This is the driven wheel of the third reduction in a metal gear micro servo, which must survive a jammed linkage: 0.068 N m on the wheel at stall. Its driver has 9 teeth of module 0.3 (20°, shifted outward by half a module) and stands 6.0 mm away. The wheel is fixed for good on the next pinion, of 8 teeth, module 0.3 and 1.95 mm root, turned down to 2.7 mm over its lowest 1.1 mm below a shoulder of full teeth, without closing that pinion's running bore; other gears leave 1.7 mm of height, the case leaves 10.2 mm across, and 100,000 are wanted yearly.

At stall the teeth carry 0.068 / 0.00465 = 15 N. On a face of 1.1 mm, the length of the pinion's seat, I estimate about 410 MPa at the root with the load at the tip. Free-cutting brass would yield, so the wheel is 42CrMo4.

I buy the bar already toughened to 30 HRC. It can still be turned, broached and hobbed, and no later quench distorts teeth or bore.

The 6.0 mm distance gives 40 teeth in the pair, so the wheel has 31. Its inward shift balances the driver's and keeps it at 9.6 mm over the tips, inside the 10.2 mm room.

The broached bore has eight straight slots, 0.03 mm tight on the flanks of the pinion's teeth and clear of their tips and roots. It drives as a spline and leaves the running bore its size. A cone on the upper side leads the pinion in.

CAD program (build123d, mm):

```python
"""Gear 3."""

import functools
import math
from build123d import *

LEAD_IN = 0.3
PINION = (0.3, 8, 0.5, 0.9)
WHEEL_3 = (0.3, 31, -0.5, 1)
PRESSURE_ANGLE, BACKLASH, TIP_ROOM = 20, 0.015, 0.25
FACE_3 = 1.1
SEAT_HIGH, SEAT_ROOM, SEAT_MOUTH, PRESS = 0.375, 0.1, 0.2, 0.03
DOWN = (Align.CENTER, Align.CENTER, Align.MAX)


def polar(radius, degrees):
    return radius * math.cos(math.radians(degrees)), radius * math.sin(math.radians(degrees))


def tip_d(gear):
    module, teeth, shift, addendum = gear
    return module * (teeth + 2 * shift + 2 * addendum)


def root_d(gear):
    module, teeth, shift, _ = gear
    return module * (teeth + 2 * shift - 2 * (1 + TIP_ROOM))


def half_tooth(gear, radius):
    """Half the angle that an involute tooth covers at that radius."""
    module, teeth, shift, _ = gear
    pressure, pitch = math.radians(PRESSURE_ANGLE), module * teeth / 2
    thick = module * (math.pi / 2 + 2 * shift * math.tan(pressure)) - BACKLASH
    here = math.acos(min(pitch * math.cos(pressure) / radius, 1))
    return math.degrees(thick / (2 * pitch) + math.tan(pressure) - pressure - math.tan(here) + here)


def flank_radii(gear):
    """Steps along a flank, from the rounded root to the tip."""
    foot, tip = root_d(gear) / 2 + TIP_ROOM * gear[0], tip_d(gear) / 2
    return [foot + (tip - foot) * k / 5 for k in range(6)]


@functools.cache
def gear_outline(gear):
    """A spur gear's section, with a tooth on +x."""
    radii, pitch = flank_radii(gear), 360 / gear[1]
    with BuildSketch(mode=Mode.PRIVATE) as outline:
        with BuildLine():
            for k in range(gear[1]):
                rising, falling, following = ([polar(r, n * pitch + side * half_tooth(gear, r)) for r in radii] for n, side in ((k, -1), (k, 1), (k + 1, -1)))
                Spline(rising)
                ThreePointArc(rising[-1], polar(radii[-1], k * pitch), falling[-1])
                Spline(falling)
                ThreePointArc(falling[0], polar(root_d(gear) / 2, (k + 0.5) * pitch), following[0])
        make_face()
    return outline.sketch


def seat_d(gear):
    """What a pinion's teeth are turned down to."""
    return root_d(gear) + 2 * SEAT_HIGH


def seat_bore(gear):
    """The least diameter in the wheel that sits on that pinion."""
    return root_d(gear) + 2 * SEAT_ROOM


def seat_corners(gear):
    """The splined bore of the wheel that sits on that pinion: a straight slot for each tooth, narrower than it by PRESS."""
    module, teeth = gear[:2]
    pitch, inner, outer = module * teeth / 2, seat_bore(gear) / 2, seat_d(gear) / 2 + SEAT_ROOM
    half_slot = polar(pitch, half_tooth(gear, pitch))[1] - PRESS / 2
    slot = ((inner, -1), (outer, -1), (outer, 1), (inner, 1))
    return [polar(r, 360 * k / teeth + side * math.degrees(math.asin(half_slot / r))) for k in range(teeth) for r, side in slot]


gear = WHEEL_3
face = FACE_3
seat = PINION

mouth = seat_bore(seat) / 2 + SEAT_MOUTH
with BuildPart() as part:
    with BuildSketch():
        add(gear_outline(gear))
        Polygon(*seat_corners(seat), align=None, mode=Mode.SUBTRACT)
    extrude(amount=face)
    with Locations((0, 0, face)):
        Cone(mouth - LEAD_IN, mouth, LEAD_IN, align=DOWN, mode=Mode.SUBTRACT)

result = part.part
```
